The spindle of a hand mill carries the crank's torque down to a grinding cone. Heights are from the face on which it stands.
- It stands on a bronze end face with a 5 mm bore, under 220 N. Below, that bronze piece ends in a ledge at −11.7, inside a well that reaches −14.2. A DIN 6799 clip, size 3.2, must bear up against the ledge with 0.1 mm of play.
- The cone has an 8 mm bore from 0.5 to 26.5, and a 3 mm spring pin across it at 4.
- Two bushes, bore 10, lie at 38.5 to 50.5 and at 77 to 89. The spindle enters them from below and slides 1.5 mm either way.
- The crank's hub rests at 116.5; it is 12 high with a 7 mm square hole, and lifts off by hand.
- Torque 5 N m; 100 N down on the crank, 79 mm out, in a direction 14° off square to the faces of the hub's hole.
- Coffee touches it. 200 a year.

Torque, wear and coffee together point to 420 stainless, turned from bar, milled, hardened through and ground.

The journal is 9.97 mm, to run in the 10 mm bushes. The drive square is 6.85 mm, so its corners measure 9.7 mm and pass up through the bushes. What remains of the round shoulder carries the hub. A leaning hand bends the square with 100 × 79 = 7,900 N mm, which would be about 147 MPa if it leaned square to a face. At 14° off, a corner takes cos 14° + sin 14° = 1.21 times that, about 179 MPa, still far below the yield of hardened 420. Above the square a 5 mm tip finds the hub's hole first when the crank is put back.

At the bottom the shaft steps down to 7.97 mm for the cone. The step lies at 27.3, which is 0.8 above the cone, so its 0.6 mm root radius stays clear and the pin alone places the cone. The 4 mm tail hangs free in the 5 mm bore, grooved for the clip, and ends at −13.95, inside the well.

CAD program (FreeCAD, mm):

```python
"""Spindle."""

import math

import FreeCAD as App
import Part
from FreeCAD import Vector

OUTLET_Z = 68
TRAVEL = 3  # of the cone, from burrs touching to a gap of 1; drawn half way
CONE_H = 19
CONE_HUB_H = 7
CROSS_PIN_D = 3
SPINDLE_D = 10
FOOT_D = 8
RUN_PLAY = 0.03
EDGE_BREAK = 0.3
CONE_Z = OUTLET_Z - TRAVEL / 2
CROSS_PIN_Z = CONE_Z - CONE_HUB_H / 2
FOOT_Z = CONE_Z - CONE_HUB_H - 0.5
BAR_Z = CONE_Z - CONE_HUB_H - TRAVEL / 2  # top of the bar that holds the bronze piece; at the coarsest setting the cone's hub meets it
BAR_T = 6
WHEEL_T = 5
OVERTRAVEL = 0.7
WHEEL_Z = BAR_Z - BAR_T - TRAVEL / 2 - OVERTRAVEL
ADJUST_L = FOOT_Z - WHEEL_Z
TAIL_D = 4
CLIP_D = 3.2
CLIP_T = 0.6
CLIP_PLAY = 0.1
WELL_DEPTH = 2.5
GROOVE_W, GROOVE_Z = CLIP_T + 0.05, WELL_DEPTH - WHEEL_T - ADJUST_L - CLIP_PLAY
TAIL_END = GROOVE_Z - GROOVE_W - 1.5
TAIL_ROOT = 0.3
HUB_Z = 175.5
SQUARE, SQUARE_H, TIP, TIP_H, LEAD_IN = 7, 10, 5, 16, 0.5  # drive square inside the hub
SQUARE_PLAY, STEP_ROOT, STEP_GAP = 0.15, 0.6, 0.8  # the step stands clear of the cone, which its pin alone places
SPINDLE_STEP, SPINDLE_SHOULDER = CONE_Z + CONE_H + STEP_GAP - FOOT_Z, HUB_Z - FOOT_Z
SHANK_R = (SPINDLE_D - RUN_PLAY) / 2

foot = (FOOT_D - RUN_PLAY) / 2
step, shoulder = SPINDLE_STEP, SPINDLE_SHOULDER

side = SQUARE - SQUARE_PLAY
square = Part.makeBox(side, side, SQUARE_H, Vector(-side / 2, -side / 2, shoulder))

tip = Part.makeBox(TIP, TIP, TIP_H, Vector(-TIP / 2, -TIP / 2, shoulder))
top_edges = [e for e in tip.Edges if e.BoundBox.ZMin > shoulder + TIP_H / 2]
tip = tip.makeChamfer(LEAD_IN, top_edges)

groove_base = Vector(0, 0, GROOVE_Z - GROOVE_W)
groove = Part.makeCylinder(TAIL_D, GROOVE_W, groove_base).cut(
    Part.makeCylinder(CLIP_D / 2, GROOVE_W, groove_base)
)

cross_pin_hole = Part.makeCylinder(
    CROSS_PIN_D / 2,
    2 * FOOT_D,
    Vector(-FOOT_D, 0, CROSS_PIN_Z - FOOT_Z),
    Vector(1, 0, 0),
)


def root_arc(x, z, r):
    """Quarter arc in the XZ plane that leaves (x, z) upwards and ends outwards."""
    c = math.sqrt(0.5)
    return Part.Arc(
        Vector(x, 0, z),
        Vector(x + r * (1 - c), 0, z + r * c),
        Vector(x + r, 0, z + r),
    ).toShape()


tail = Part.makePolygon([
    Vector(0, 0, TAIL_END),
    Vector(TAIL_D / 2 - EDGE_BREAK, 0, TAIL_END),
    Vector(TAIL_D / 2, 0, TAIL_END + EDGE_BREAK),
    Vector(TAIL_D / 2, 0, -TAIL_ROOT),
])
seat = Part.makePolygon([
    Vector(TAIL_D / 2 + TAIL_ROOT, 0, 0),
    Vector(foot - EDGE_BREAK, 0, 0),
    Vector(foot, 0, EDGE_BREAK),
    Vector(foot, 0, step - STEP_ROOT),
])
shank = Part.makePolygon([
    Vector(foot + STEP_ROOT, 0, step),
    Vector(SHANK_R, 0, step),
    Vector(SHANK_R, 0, shoulder - 1.5),
    Vector(SHANK_R - 0.1, 0, shoulder),  # its top leads into the bushes
    Vector(0, 0, shoulder),
    Vector(0, 0, TAIL_END),
])
profile = Part.Wire(
    tail.Edges
    + [root_arc(TAIL_D / 2, -TAIL_ROOT, TAIL_ROOT)]
    + seat.Edges
    + [root_arc(foot, step - STEP_ROOT, STEP_ROOT)]
    + shank.Edges
)

spindle = Part.Face(profile).revolve(Vector(0, 0, 0), Vector(0, 0, 1), 360)
spindle = spindle.fuse(square).fuse(tip).cut(groove).cut(cross_pin_hole)

result = spindle.removeSplitter()
Part.show(result)
```
